Design the rear end piece of a servo motor, 3,000 a year, which carries bearing, brake and resolver on one axis. Distances run rearward from its joint with the housing, which has a 57.5 mm bore and M3 threads at 32 × 56 mm. A 28 × 8 mm bearing starts at 9 mm, and a keeper with three M3 screws at 18.5 mm radius clamps it; a 24.4 mm lock washer passes behind it. The 53.9 mm brake seats at 5.5 mm, on three M3 screws at 23.5 mm radius. The resolver seats at 22 mm with a pilot of 37 × 2.3 mm, held by three M3 clamps at 25 mm radius. Eight leads in an 8 mm sleeve leave at 26 mm radius through a 10.6 mm rubber bush, which its seat squeezes by 0.2 mm, under a 2 mm retainer that must stay below the resolver's seat. An earth lug needs bare metal. Loads are 228 N of thrust either way on top of a spring's steady 65 N rearward, 170 N radial and 4 N m from the brake, at 115 °C. A ball-ended key passes the corners to M5 screws on a 75 mm circle, 150 mm further forward.

Three units must share one axis, so spigot, brake seat, bearing bore and resolver recess are finished in one chucking. The rest is a deep pocket with ribs, which a gravity die casting in A356 gives without milling. Cored walls have 2 to 3° of draft, and most turned faces 1.3 mm of stock.

The bearing's bore ends in a shoulder at 17 mm and the resolver's recess at 19.5 mm, so a 2.5 mm web takes the rearward thrust. The 26 mm hole in it passes the lock washer. The bearing stands 0.15 mm proud of its seat, so that the keeper clamps the ring and not the casting.

Drafted ribs, 7 mm wide at the top, rise from the pocket's floor to the brake's, keeper's and earth screws. The retainer's pocket is 2.3 mm deep, which puts a 2 mm plate 0.3 mm under the resolver's seat. Reliefs run along the corners for 15 mm; behind them the casting reaches out to 37.1 mm, which the M5 key passes at a tilt of about 1°. The earth lug has its own spot face, masked from paint.

CAD program (FreeCAD, mm):

```python
"""Rear shield."""

import FreeCAD as App
import Part
from FreeCAD import Vector
from math import acos, atan2, cos, degrees, hypot, radians, sin, tan

LEAD_IN = 0.5  # chamfer of seats and spigot
EDGE_BREAK = 0.3  # on the cut edges of the castings that a hand meets
CAST_STOCK, CAST_R = 1.3, 1.5  # on the machined faces of the gravity die castings; their inside corners
SLIP = 0.03  # play of spigots, H7/g6, off the inner piece
M3 = 3
M3_PITCH = 0.5
M3_CLEAR = 3.4
M2_5 = 2.5
M2_5_PITCH = 0.45
TAP_RUNOUT = 2  # drilled past the thread
FLANGE_W = 65
SPIGOT_H = 3
REAR_SPIGOT_D = 57.5
BODY_W, RELIEF_AT, RELIEF_R, EDGE_R = 64, 19.5, 8, 1.5  # corner reliefs clear the M5 screws and their key
REAR_SCREW_PITCH = (32, 56)
SHIELD_PARTING, SHIELD_L = 15, 22
SHIELD_GROWTH, SHIELD_END_W, SHIELD_END_FLAT, SHIELD_EDGE_R = (0.2, 0.5), 62.4, 38.4, 3
PAD_W, PAD_H, LUG_W, LUG_L = 17, 0.7, 6, 4.5
BRAKE_SEAT, KEEPER_SEAT, POCKET_FLOOR = 5.5, 9, 12
POCKET_D, REAR_HUB_D, NUT_HOLE, CORE_DRAFT = 50.6, 35, 26, 3
BOSS_D = 7
LEAD_ANGLE, LEAD_R, LEAD_HOLE, LEAD_HOLE_FROM = 195, 26, 8.4, 2
MOUNT_ANGLE, KEEPER_ANGLE, EARTH_ANGLE = LEAD_ANGLE - 30, LEAD_ANGLE + 60, LEAD_ANGLE + 35
KEEPER_R, CLAMP_R, EARTH_R = 18.5, 25, 22.5
EARTH_SEAT, EARTH_FACE_D = 10.5, 7.4  # spot face, masked and bare
MOUNT_THREAD, KEEPER_THREAD, CLAMP_THREAD, EARTH_THREAD = 10, 6, 6, 6.5
BUSH_SEAT = 10.4
BUSH_L = 5.7
RETAINER_T = 2
RETAINER_D = 11
RETAINER_EAR = 6.4
RETAINER_PLAY = 0.1
FLARE_T = 0.5
RETAINER_R, RETAINER_ANGLES, RETAINER_THREAD = 25, (LEAD_ANGLE - 19, LEAD_ANGLE + 19), 4.7
RETAINER_SINK = 0.3  # under the rear face, so that the resolver, whose rim laps the retainer, seats on the shield alone
RETAINER_SEAT = SHIELD_L - RETAINER_SINK - RETAINER_T
BUSH_FLOOR = RETAINER_SEAT - FLARE_T - BUSH_L
REAR_BEARING = (12, 28, 8, 17.1)
KEEPER_EAR = 9.4
KEEPER_NIP = 0.15  # the outer ring stands so proud of its seat, so that the keeper's screws (0.25 N m) clamp it
BRAKE_D = 54
BRAKE_CIRCLE_R = 23.5
RESOLVER_PILOT = 37
RESOLVER_PILOT_H = 2.5
X_AXIS, Z_AXIS = Vector(1, 0, 0), Vector(0, 0, 1)


def polar(radius, angle):
    return radius * cos(radians(angle)), radius * sin(radians(angle))


def turned(point, angle):
    return polar(hypot(*point), degrees(atan2(point[1], point[0])) + angle)


def rounded_outline(corners):
    """A closed wire through (x, y) or (x, y, corner radius) points."""
    points = [Vector(c[0], c[1], 0) for c in corners]
    bends = []
    for k, corner in enumerate(corners):
        point = points[k]
        if len(corner) == 2:
            bends.append((point, None, point))
            continue
        radius = corner[2]
        back = (points[k - 1] - point).normalize()
        ahead = (points[(k + 1) % len(points)] - point).normalize()
        half = back.getAngle(ahead) / 2
        middle = point + (back + ahead).normalize() * (radius / sin(half) - radius)
        bends.append((point + back * (radius / tan(half)), middle, point + ahead * (radius / tan(half))))
    edges = []
    for k, (start, middle, end) in enumerate(bends):
        edges.append(Part.LineSegment(bends[k - 1][2], start).toShape())
        if middle is not None:
            edges.append(Part.Arc(start, middle, end).toShape())
    return Part.Wire(edges)


def revolved(corners):
    """The solid of revolution of a half section through (radius, z) points."""
    section = Part.Face(rounded_outline(corners)).rotated(Vector(), X_AXIS, 90)
    return section.revolve(Vector(), Z_AXIS, 360)


def around(shape, radius, count, angle):
    """Copies of a shape on a circle about the Z axis."""
    return [shape.translated(Vector(radius, 0, 0)).rotated(Vector(), Z_AXIS, angle + k * 360 / count) for k in range(count)]


def tapped_hole(size, pitch, depth):
    """The room of a blind tapped hole, from z = 0 upward."""
    core, drilled = (size - pitch) / 2, depth + TAP_RUNOUT
    return revolved([(0, 0), (size / 2, 0), (size / 2, depth), (core, depth), (core, drilled), (0, drilled + core * tan(radians(20)))])


def body_corners(growth=0):
    """Outline of the body: a square with a round relief along each corner."""
    side, at = BODY_W / 2 + growth, RELIEF_AT + growth
    corner = [(side, at, EDGE_R + growth), (at, at, RELIEF_R - growth), (at, side, EDGE_R + growth)]
    return [(*turned(c[:2], 90 * k), c[2]) for k in range(4) for c in corner]


def octagon(width, flat):
    corner = [(width / 2, flat / 2), (flat / 2, width / 2)]
    return rounded_outline([(*turned(c, 90 * k), SHIELD_EDGE_R) for k in range(4) for c in corner])


def turned_away(profile, radius):
    """What a cut takes off: the ring between its profile and that radius."""
    return revolved([*profile, (radius, profile[-1][1]), (radius, profile[0][1])])


def shield_rib(inner, outer, top):
    """A drafted rib for a screw, along +x between two radii, standing on the floor of the shield's pocket."""
    root = POCKET_FLOOR + 1
    sections = []
    for z, r in ((top, BOSS_D / 2), (root, BOSS_D / 2 + (root - top) * tan(radians(CORE_DRAFT)))):
        sections.append(Part.Wire([
            Part.LineSegment(Vector(inner, -r, z), Vector(outer, -r, z)).toShape(),
            Part.Arc(Vector(outer, -r, z), Vector(outer + r, 0, z), Vector(outer, r, z)).toShape(),
            Part.LineSegment(Vector(outer, r, z), Vector(inner, r, z)).toShape(),
            Part.Arc(Vector(inner, r, z), Vector(inner - r, 0, z), Vector(inner, -r, z)).toShape()]))
    return Part.makeLoft(sections, True, True)


def shield_casting():
    """The rear shield as it leaves the die, which parts where the corner reliefs end. The risers stand on its rear face."""
    s, slope = CAST_STOCK, tan(radians(CORE_DRAFT))
    top, end = BODY_W / 2 + SHIELD_GROWTH[1], SHIELD_L + s
    wall, hub, spigot = POCKET_D / 2, REAR_HUB_D / 2, REAR_SPIGOT_D / 2 + s
    seat, shoulder = REAR_BEARING[1] / 2 - s, KEEPER_SEAT + REAR_BEARING[2] - s
    pocket = revolved([
        (0, -SPIGOT_H), (wall + 0.75, -SPIGOT_H), (wall, POCKET_FLOOR, CAST_R), (hub + slope * (POCKET_FLOOR - KEEPER_SEAT), POCKET_FLOOR, CAST_R),
        (hub, KEEPER_SEAT - s), (0, KEEPER_SEAT - s)])
    for count, angle, inner, outer, height in (
            (3, MOUNT_ANGLE, BRAKE_CIRCLE_R, wall + 2, BRAKE_SEAT - s), (3, KEEPER_ANGLE, hub - 1, KEEPER_R, KEEPER_SEAT - 0.6),
            (1, EARTH_ANGLE, EARTH_R, wall + 2, EARTH_SEAT - 1)):
        for rib in around(shield_rib(inner, outer, height), 0, count, angle):
            pocket = pocket.cut(rib)
    casting = Part.makeLoft([rounded_outline(body_corners(g)).translated(Vector(0, 0, z)) for z, g in zip((-s, SHIELD_PARTING), SHIELD_GROWTH)], True, True)
    casting = casting.fuse(Part.makeLoft([
        octagon(2 * top, 2 * (RELIEF_AT + SHIELD_GROWTH[1])).translated(Vector(0, 0, SHIELD_PARTING)),
        octagon(SHIELD_END_W, SHIELD_END_FLAT).translated(Vector(0, 0, end))], True, True))
    # Pad along the top, and the lug behind it
    for rows in ([(-s, PAD_W - 2, top), (SHIELD_PARTING, PAD_W, top + PAD_H), (end, PAD_W - 2, SHIELD_END_W / 2 - 0.1)],
                 [(SHIELD_PARTING, LUG_W, top + PAD_H), (SHIELD_PARTING + LUG_L, LUG_W - 0.5, top + PAD_H - 0.2)]):
        sections = []
        for z, width, height in rows:
            outline = rounded_outline([(-width / 2 - 2, height - 3), (width / 2 + 2, height - 3), (width / 2, height), (-width / 2, height)])
            sections.append(outline.translated(Vector(0, 0, z)))
        casting = casting.fuse(Part.makeLoft(sections, True, True))
    casting = casting.fuse(Part.makeCone(spigot - 0.2, spigot, SPIGOT_H, Vector(0, 0, -SPIGOT_H))).removeSplitter()
    casting = casting.cut(pocket)
    # Cored bore for the bearing
    bore = revolved([(0, KEEPER_SEAT - s), (seat + 0.2, KEEPER_SEAT - s), (seat - 0.2, shoulder, CAST_R), (0, shoulder)])
    return casting.cut(bore).removeSplitter()


def shield_cuts():
    """The turned profiles of the rear shield as (radius, z), each from its mouth inward."""
    c, spigot, cup, seat, hub = LEAD_IN, (REAR_SPIGOT_D - SLIP) / 2, BRAKE_D / 2, REAR_BEARING[1] / 2, REAR_HUB_D / 2 + 0.3
    shoulder, recess, pilot, hole = KEEPER_SEAT + REAR_BEARING[2], SHIELD_L - RESOLVER_PILOT_H, RESOLVER_PILOT / 2, NUT_HOLE / 2
    mouth = KEEPER_SEAT + KEEPER_NIP
    return {
        "spigot": [(spigot - c, -SPIGOT_H), (spigot, c - SPIGOT_H), (spigot, 0), (0.62 * BODY_W, 0)],
        "seats": [(cup + c, -SPIGOT_H), (cup, c - SPIGOT_H), (cup, BRAKE_SEAT), (hub, BRAKE_SEAT), (hub, mouth), (seat + c, mouth),
                  (seat, mouth + c), (seat, shoulder), (hole, shoulder), (hole, recess + 0.5)],
        "recess": [(pilot + c, SHIELD_L), (pilot, SHIELD_L - c), (pilot, recess), (hole - 1, recess)]}


def shield_rims():
    """Outlines of the drafted casting where it is faced: at the joint and at the rear."""
    least, most = SHIELD_GROWTH
    growth = least + (most - least) * CAST_STOCK / (SHIELD_PARTING + CAST_STOCK)
    share = CAST_STOCK / (SHIELD_L + CAST_STOCK - SHIELD_PARTING)
    sizes = [end + share * (2 * (half + most) - end) for end, half in ((SHIELD_END_W, BODY_W / 2), (SHIELD_END_FLAT, RELIEF_AT))]
    return rounded_outline(body_corners(growth)), octagon(*sizes)


def broken_edge(rim, reach=1):
    """What a chamfer takes off round that outline, from z = 0 upward."""
    waste = Part.makeBox(2 * BODY_W, 2 * BODY_W, reach, Vector(-BODY_W, -BODY_W, 0))
    sections = [Part.Face(rim).makeOffset2D(z - EDGE_BREAK).Wires[0].translated(Vector(0, 0, z)) for z in (0, reach)]
    return waste.cut(Part.makeLoft(sections, True, True))


def retainer_outline(play=0):
    """Straight flanks round the eye and both ears, as the retainer lies on the shield."""
    def at(centre, radius, angle):
        return centre + Vector(*polar(radius, angle), 0)

    first, last = [at(Vector(), RETAINER_R, a) for a in RETAINER_ANGLES]
    eye, eye_r, ear_r = at(Vector(), LEAD_R, LEAD_ANGLE), RETAINER_D / 2 + play, RETAINER_EAR / 2 + play
    to_first, to_last = [degrees(atan2(ear.y - eye.y, ear.x - eye.x)) for ear in (first, last)]
    spread = degrees(acos((eye_r - ear_r) / (first - eye).Length))
    # The inner flanks meet just off the eye
    inward = LEAD_ANGLE + 180
    corner = at(eye, eye_r / cos(radians(to_first - spread - inward)), inward)
    ear_1 = [at(first, ear_r, to_first + a) for a in (-spread, 0, spread)]
    back = [at(eye, eye_r, a) for a in (to_first + spread, LEAD_ANGLE, to_last - spread)]
    ear_2 = [at(last, ear_r, to_last + a) for a in (-spread, 0, spread)]
    edges = [
        Part.LineSegment(corner, ear_1[0]), Part.Arc(*ear_1),
        Part.LineSegment(ear_1[2], back[0]), Part.Arc(*back),
        Part.LineSegment(back[2], ear_2[0]), Part.Arc(*ear_2),
        Part.LineSegment(ear_2[2], corner)]
    return Part.Face(Part.Wire([e.toShape() for e in edges]))


shield = shield_casting()
shield = shield.cut(Part.makeBox(2 * BODY_W, 2 * BODY_W, SHIELD_L, Vector(-BODY_W, -BODY_W, SHIELD_L)))
for name, profile in shield_cuts().items():
    shield = shield.cut(turned_away(profile, FLANGE_W if name == "spigot" else 0))
joint_rim, rear_rim = shield_rims()
shield = shield.cut(broken_edge(joint_rim))
shield = shield.cut(broken_edge(rear_rim).rotated(Vector(), X_AXIS, 180).translated(Vector(0, 0, SHIELD_L)))
shield = shield.removeSplitter()
for x in (-REAR_SCREW_PITCH[0] / 2, REAR_SCREW_PITCH[0] / 2):
    for y in (-REAR_SCREW_PITCH[1] / 2, REAR_SCREW_PITCH[1] / 2):
        shield = shield.cut(Part.makeCylinder(M3_CLEAR / 2, SHIELD_L + 2 * SPIGOT_H + 2, Vector(x, y, -SPIGOT_H - 1)))
# Spot faces under the keeper's ears and the earth lug
for diameter, z, radius, count, angle in ((KEEPER_EAR, KEEPER_SEAT + KEEPER_NIP, KEEPER_R, 3, KEEPER_ANGLE), (EARTH_FACE_D, EARTH_SEAT, EARTH_R, 1, EARTH_ANGLE)):
    spot = Part.makeCylinder(diameter / 2, z - BRAKE_SEAT, Vector(0, 0, BRAKE_SEAT))
    for tool in around(spot, radius, count, angle):
        shield = shield.cut(tool)
for z, radius, count, angle, depth in ((BRAKE_SEAT, BRAKE_CIRCLE_R, 3, MOUNT_ANGLE, MOUNT_THREAD), (KEEPER_SEAT, KEEPER_R, 3, KEEPER_ANGLE, KEEPER_THREAD),
                                       (EARTH_SEAT, EARTH_R, 1, EARTH_ANGLE, EARTH_THREAD)):
    for tool in around(tapped_hole(M3, M3_PITCH, depth).translated(Vector(0, 0, z)), radius, count, angle):
        shield = shield.cut(tool)
clamp_hole = tapped_hole(M3, M3_PITCH, CLAMP_THREAD).rotated(Vector(), X_AXIS, 180).translated(Vector(0, 0, SHIELD_L))
for tool in around(clamp_hole, CLAMP_R, 3, KEEPER_ANGLE):
    shield = shield.cut(tool)
# Way of the leads, with the seats of their bush and its retainer
for diameter, start in ((LEAD_HOLE, LEAD_HOLE_FROM), (BUSH_SEAT, BUSH_FLOOR)):
    shield = shield.cut(Part.makeCylinder(diameter / 2, SHIELD_L, Vector(*polar(LEAD_R, LEAD_ANGLE), start)))
retainer_seat = retainer_outline(RETAINER_PLAY).translated(Vector(0, 0, RETAINER_SEAT))
shield = shield.cut(retainer_seat.extrude(Vector(0, 0, RETAINER_T + RETAINER_SINK)))
retainer_hole = tapped_hole(M2_5, M2_5_PITCH, RETAINER_THREAD).rotated(Vector(), X_AXIS, 180)
for a in RETAINER_ANGLES:
    shield = shield.cut(retainer_hole.translated(Vector(*polar(RETAINER_R, a), RETAINER_SEAT)))

result = shield.removeSplitter()
Part.show(result)
```
